Robot vacuum dust bin, 60,000 a year: at least 0.4 l with its filter in, dirt level visible. Datum: robot centre, y ahead, z from the floor.

- Bay: x ±94.9 (±99 above z 56 at y −34 to −10), y −81.2 to 12.9 at z 74.6, narrowing 0.7 degrees a side; floor ribs at z 13.5. Two ribs on its front wall at x ±50, with their faces at y 12 at z 56 and y 12.2 at z 71.6, keep the bin back against the gasket. The bin lifts out upward.
- Keep clear: ahead of y −37.14 at the floor, leaning to −36.96 at z 28; ahead of y −28 below z 57.
- Inlet: a soft ring presses up at z 58 round x −39 to 21, y −19.5 to −6.5. A rubber flap covers it inside.
- Outlet: 3 mm gasket on a duct mouth 105 wide, z 30.5 to 69, leaning 5 degrees, top rearward; mouth at y −80.2 at z 50.
- Filter 112 × 42 × 10 with one side tab, 4 mm foam and 2 mm mesh.
- Cover: underside z 76, 2 mm foam; three wedges under it press the tops of filter and mesh rearward; latch barbs at x ±95.3, y −22, z 57.9.
- Magnet 8 × 3 at (84, −62), low.

Suction reaches 4 kPa.

The owner must see the dirt, so the bin is clear ABS, injection moulded and polished, with 2.5 mm walls. It steps up twice at the front and uses the room above the brush. The inside section of about 3,020 mm² times 183 mm gives 0.55 l, or about 0.45 l with filter and cover in place.

The rear wall leans 5 degrees with the duct. It squeezes the gasket by about 1 mm, so the bin is free of it after 11 mm of lift instead of scraping all the way.

Guides hold the feet of filter and mesh against the window in that wall, and the cover's wedges hold their tops. Only the right guide is low enough for the filter's tab, so the filter fits one way round. A raised sill with two pegs seats the flap, and an outside lug on each end catches a cover latch.

The magnet's pocket opens below, away from the dirt. At 4 kPa the 41 mm wide front shelf sees under 1 MPa.

The part in CadQuery (millimetres):

```python
"""Dust bin."""

import math
import cadquery as cq

WALL = 2.5  # large mouldings
THIN = 2  # small mouldings and covers
DRAFT = 0.7
WALL_R = 1.2
RIB_R = 0.6
RADIUS = 170
FLOOR_Z = 10
FLOOR_TOP = FLOOR_Z + WALL
GLUE_GAP = 0.1
SPOUT = (-39, 21, -19.5, -6.5)
BIN, BIN_TOP, BIN_CORNER = (-94, 94, -80.3, 12), 74.6, 6  # holds 0.45 l
BIN_STEP_Y, BIN_NECK_Z, BIN_NECK_Y, BIN_STEP_Z = -37, 29, -29, 58  # its front steps over the brush unit
SEAT_LEAN = 5  # of its rear wall, the filter and the duct's mouth: the gasket is free after 11 mm of lift
BIN_LATCH_Y = -22
BIN_LATCH_W = 16
BIN_LUG_X = 96.3
SILL_H = 1
SILL_W = 1.5
FLAP_LAND = 6
FLAP_PEG_D = 2
MAGNET = (8, 3)
MAGNET_AT = (84, -62)
FILTER_W, FILTER_Z, FILTER_T, MESH_T, FILTER_TAB = 112, (31, 73), 10, 2, (6, 3)
SEAL_W = 5
SEAL_GAP = 2.8
MOUTH_Z = 69


def tan(angle):
    return math.tan(math.radians(angle))


def seat_y(z):
    """The bin's rear face."""
    return BIN[2] + (BIN_TOP - z) * tan(SEAT_LEAN)


def grown(box, by):
    return box[0] - by, box[1] + by, box[2] - by, box[3] + by


def block(box, z0, z1, taper=0, r=0):
    """A rectangle extruded from level z0 to level z1, up or down; its sides lean in by taper on the way, and r rounds its corners."""
    x0, x1, y0, y1 = box
    outline = cq.Sketch().rect(abs(x1 - x0), abs(y1 - y0))
    if r:
        outline = outline.vertices().fillet(r).reset()
    return (
        cq.Workplane("XY", origin=((x0 + x1) / 2, (y0 + y1) / 2, z0))
        .placeSketch(outline)
        .extrude(z1 - z0, taper=taper)
    )


def pins(points, d, z0, z1):
    return cq.Workplane("XY", origin=(0, 0, z0)).pushPoints(points).circle(d / 2).extrude(z1 - z0)


def across(corners, x0, x1):
    """Extrudes a section of (y, z) corners along x."""
    return cq.Workplane("YZ", origin=(x0, 0, 0)).polyline(corners).close().extrude(x1 - x0)


def along(corners, y0, y1):
    """Extrudes a section of (x, z) corners along y."""
    return cq.Workplane("XZ", origin=(0, y0, 0)).polyline(corners).close().extrude(y0 - y1)


def edges_at(body, points):
    """The edges whose middles lie nearest to the points."""
    return body.newObject([body.edges(cq.selectors.NearestToPointSelector(p)).val() for p in points])


def bin_body(by):
    """The stepped tub, with all its corners rounded; by moves its faces inward."""
    low = FLOOR_TOP + 1 + by
    lean = (BIN_TOP - low) * tan(DRAFT)
    x0, x1, y0, y1 = BIN[0] + by, BIN[1] - by, BIN[2] + by, BIN[3] - by
    tub = (
        along([(x0, BIN_TOP), (x1, BIN_TOP), (x1 - lean, low), (x0 + lean, low)], -RADIUS, RADIUS)
        .intersect(across([(seat_y(low) + by, low), (y0, BIN_TOP), (y1, BIN_TOP), (y1 - lean, low)], -RADIUS, RADIUS))
        .edges("not #Z")
        .fillet(BIN_CORNER - by)
    )
    steps = [(BIN_STEP_Y - by, BIN_NECK_Z + by), (BIN_NECK_Y - by, BIN_STEP_Z + by)]
    for y, z in steps:
        foot = y - (z - FLOOR_Z) * tan(DRAFT)
        tub = tub.cut(across([(y, z), (foot, FLOOR_Z), (RADIUS, FLOOR_Z), (RADIUS, z)], -RADIUS, RADIUS))
    tub = edges_at(tub, [(0, y, z) for y, z in steps]).fillet(WALL_R + by)
    # one edge of each smooth run below the rim
    below_rim = [
        (0, seat_y(low) + by, low),
        (0, BIN_STEP_Y - by, low),
        (x0, BIN_STEP_Y - by, (low + BIN_NECK_Z) / 2),
        (x1, BIN_STEP_Y - by, (low + BIN_NECK_Z) / 2),
        (0, BIN_NECK_Y - by, BIN_NECK_Z + by),
        (0, y1, BIN_STEP_Z + by),
    ]
    return edges_at(tub, below_rim).fillet(WALL_R if by else THIN)


def filter_window():
    """Its upper edge is bevelled outside, and slides onto the gasket."""
    low, high, lead = FILTER_Z[0] + SEAL_W - 0.5, MOUTH_Z - 3, MOUTH_Z - 0.5
    return across(
        [
            (-RADIUS, low),
            (seat_y(low) + WALL + 0.3, low),
            (seat_y(high) + WALL + 0.3, high),
            (seat_y(high) + WALL / 2, high),
            (seat_y(lead), lead),
            (-RADIUS, lead),
        ],
        SEAL_W - 0.5 - FILTER_W / 2,
        FILTER_W / 2 - SEAL_W + 0.5,
    )


FILTER_Y = seat_y(FILTER_Z[0]) + WALL + SEAL_GAP
MESH_Y = FILTER_Y + FILTER_T / math.cos(math.radians(SEAT_LEAN))
INLET, SILL_Z = grown(SPOUT, -0.5), BIN_STEP_Z + WALL + SILL_H
FLAP_PEGS = [(x, INLET[3] + SILL_W + FLAP_LAND / 2) for x in (INLET[0] + 8, INLET[1] - 8)]


def mesh_front(z):
    return MESH_Y + MESH_T + 0.05 - (z - FILTER_Z[0]) * tan(SEAT_LEAN)


def flap_outline():
    x0, x1, y0, y1 = grown(INLET, SILL_W)
    return x0, x1, y0, y1 + FLAP_LAND


half, front, floor = FILTER_W / 2 + 0.1, mesh_front(FILTER_Z[0]), FLOOR_TOP + 1 + WALL

dust_bin = (
    bin_body(0)
    .cut(bin_body(WALL))
    .union(block(flap_outline(), BIN_STEP_Z + WALL, SILL_Z, r=3))  # seat for the flap
    .union(pins(FLAP_PEGS, FLAP_PEG_D, SILL_Z, SILL_Z + 1.5))
    .cut(block(INLET, BIN_STEP_Z, SILL_Z, -DRAFT, 2.5))
)

# guides and ribs for filter and mesh; only the right guide is low enough for the filter's tab
right, left = [
    block((s * (half - 2.5), s * (half + WALL), BIN[2], front + WALL), floor, top, 0.6)
    for s, top in ((1, FILTER_Z[1] - FILTER_TAB[1] - 1), (-1, FILTER_Z[1]))
]
filter_space = grown((-half, half, BIN[2] - 1, front), (BIN_TOP - FILTER_Z[0]) * tan(0.6))
space_below = grown((-half + 0.2, half - 0.2, BIN[2] - 1, front - 0.2), (FILTER_Z[0] - floor) * tan(0.6))
guides = (
    right.union(left)
    .cut(block(filter_space, BIN_TOP, FILTER_Z[0], 0.6))
    .cut(block(space_below, FILTER_Z[0], floor, 0.6))
)
for x in (-48, -16, 16, 48):
    rib = across(
        [
            (BIN[2], floor),
            (front + 3.2, floor),
            (front + 3, FILTER_Z[0] + 4),
            (front + 1.5, FILTER_Z[0] + 4),
            (front, FILTER_Z[0] + 1.5),
            (front, FILTER_Z[0]),
            (BIN[2], FILTER_Z[0]),
        ],
        x - 2,
        x + 2,
    )
    guides = guides.union(rib.intersect(block((x - 1, x + 1, -RADIUS, 0), floor, BIN_TOP, DRAFT)))
dust_bin = dust_bin.union(guides.intersect(bin_body(1)))

# feet of the guides and ribs
dust_bin = (
    dust_bin.edges(cq.selectors.BoxSelector((-60, -70, floor - 0.01), (60, -50, floor + 0.01)))
    .fillet(RIB_R)
    .cut(filter_window())
)

for s in (1, -1):  # lugs for the cover's latches
    lug = along(
        [
            (s * x, BIN_STEP_Z + z)
            for x, z in ((BIN[1] - 1, 0), (BIN_LUG_X, 0), (BIN_LUG_X, 1), (BIN[1] - 1, 4.5))
        ],
        BIN_LATCH_Y - BIN_LATCH_W / 2 + 2,
        BIN_LATCH_Y + BIN_LATCH_W / 2 - 2,
    )
    dust_bin = dust_bin.union(lug)

dust_bin = (
    dust_bin
    .union(pins([MAGNET_AT], MAGNET[0] + 3, floor, floor + MAGNET[1] - 0.5))  # the magnet lies outside the dirt
    .cut(pins([MAGNET_AT], MAGNET[0] + GLUE_GAP, floor - WALL, floor - WALL + MAGNET[1]))
)

result = dust_bin
```
